Two endless chains pull a cloth conveyor through a hot press by a cross bar in the cloth's hem. Design that bar.

1. The chains' lugs have their inner faces 2,928 apart. An M12 screw comes through each and reaches 27 past that face.
2. The cloth is 2,700 wide, centred, and pulls evenly across its width.
3. At the drive's peak torque the chains pull with 8.7 kN together.
4. The hem passes over a flat plate. With a straight bar there are 5 mm between them; chain wear takes 0.5. Nothing may touch.
5. The cloth is 0.25 thick and must not be cut or creased.
6. The plate is at up to 180 °C; the bar crosses it once every two cycles.
7. 360 bars are needed a year.

Strength and sag both ask for diameter. The pull bends the bar with 4.35 kN x (1,464 - 675) mm = 3.4 kN m. At 50 diameter that is 280 MPa, under the yield of S355. At 45 it would be about 384 MPa, and the bar would stay bent after one jam.

Under its own 45 kg it sags 2.2 mm. With the chains' 0.5, 2.3 of the 5 mm remain. That is little, so the bars must be picked for straightness.

A solid round bar suits the hem, which can turn on it without a crease. Bright bar already has the diameter and a smooth skin, so the long lathe only faces it to 2,928 and chamfers both ends by 2, to spare the cloth as the bar is slid in. Each end is tapped M12, 30 deep, which leaves 3 beyond the screw's tip. Paint would rub off in the hem, so the steel stays bare.

The part in OpenSCAD (millimetres):

```openscad
// Draw bar. Lies in the cloth's hem, screwed between the chains' lugs.

$fn = 96;

SIDES = [1, -1];
CHAIN_W = 36;
CHAIN_X = 1490;
DRAW_BAR_D = 50;
DRAW_BAR_CHAMFER = 2;
DRAW_SCREW_D = 12;
DRAW_THREAD_L = 30;
LUG_T = 8;
DRAW_BAR_X = CHAIN_X - CHAIN_W / 2 - LUG_T;
LEAD_IN = 1;
eps = 0.01;

// A cylinder along z, centred, with both ends chamfered.
module rod(d, l, c) {
    hull() {
        cylinder(d = d, h = l - 2 * c, center = true);
        cylinder(d = d - 2 * c, h = l, center = true);
    }
}

// A thread at its major diameter, up from z = 0, with a lead-in at its mouth.
module tap(d, l) {
    translate([0, 0, -eps]) {
        cylinder(d = d, h = l + eps);
        cylinder(r1 = d / 2 + LEAD_IN + eps, r2 = d / 2 - LEAD_IN, h = 2 * LEAD_IN + eps);
    }
}

difference() {
    rotate([0, 90, 0])
        rod(DRAW_BAR_D, 2 * DRAW_BAR_X, DRAW_BAR_CHAMFER);
    for (end = SIDES)
        translate([end * DRAW_BAR_X, 0, 0])
            rotate([0, -end * 90, 0])
                tap(DRAW_SCREW_D, DRAW_THREAD_L);
}
```
